All supplies of a packaging head plug in at one place, on the free end of a horizontal stainless tube. Design the panel that holds the three connectors. Datum: the tube's axis.

- Tube: 30 mm outside; the panel stands square to it and stays on it for good.
- Signal connector: M23 thread, rear shell 32 mm round, nut 27 mm across flats. Its axis lies 40 mm straight below the tube's, in line with a conduit.
- Motor connector: M17 thread, shell 21 mm, nut 21 mm across flats.
- Air union: M14 thread, 17 mm across flats, nut 18 mm.
- The last two go where a spanner and a hand can reach them.
- Load: a 100 N pull on any plug.
- Dry, with crumbs.
- Ten are needed each year.

A flat laser-cut plate of 4 mm stainless 304 does the job and can be welded to the tube, which passes through a 30.3 mm hole.

The M23 connector's place is given. I put the other two beside it: the M17 at 32 mm to the side and 8 mm below the tube's axis, the air union at 30 mm to the side and 40 mm below. The closest nuts then stand 4 mm apart, corner to corner. At least 9 mm of sheet remains between any two holes. Each hole is 0.3 mm over its thread.

The plate measures 68 × 79 mm, with rounded corners. A 100 N pull on the air union acts 35 mm outside the tube's edge, so it bends the plate with 3.5 N m. The section there is about 76 mm wide, which gives 76 × 4²/6 = 203 mm³ and 17 MPa.

The model, in CadQuery:

```python
"""Socket plate."""

import cadquery as cq

HEAVY = 4
CROSS_D = 30
CROSS_PLAY = 0.3
CROSS_X = (52, 215)
CONDUIT_D = 32
CONDUIT_X = (70, 189)
CONDUIT_DROP = 40
SOCKET_PLATE = ((-20, 48), (-59, 20))
SOCKET_PLAY = 0.3
SIGNAL_SOCKET = ((0, -CONDUIT_DROP), 23, 1, CONDUIT_D, CONDUIT_X[0] - CROSS_X[0] - HEAVY)
MOTOR_SOCKET, AIR_SOCKET = ((32, -8), 17, 1, 21, 24), ((30, -CONDUIT_DROP), 14, 1, 17, 6)
SOCKETS = SIGNAL_SOCKET, MOTOR_SOCKET, AIR_SOCKET

(near, far), (low, high) = SOCKET_PLATE
plate = (
    cq.Workplane("YZ")
    .center((near + far) / 2, (low + high) / 2)
    .rect(far - near, high - low)
    .extrude(HEAVY)
    .edges("|X and <Z").fillet(12)
    .edges("|X and >Y and >Z").fillet(24)
    .edges("|X and <Y and >Z").fillet(16)
)

plate = plate.cut(cq.Workplane("YZ").circle((CROSS_D + CROSS_PLAY) / 2).extrude(HEAVY))
for at, d, *_ in SOCKETS:
    plate = plate.cut(
        cq.Workplane("YZ").moveTo(*at).circle((d + SOCKET_PLAY) / 2).extrude(HEAVY)
    )

result = plate
```
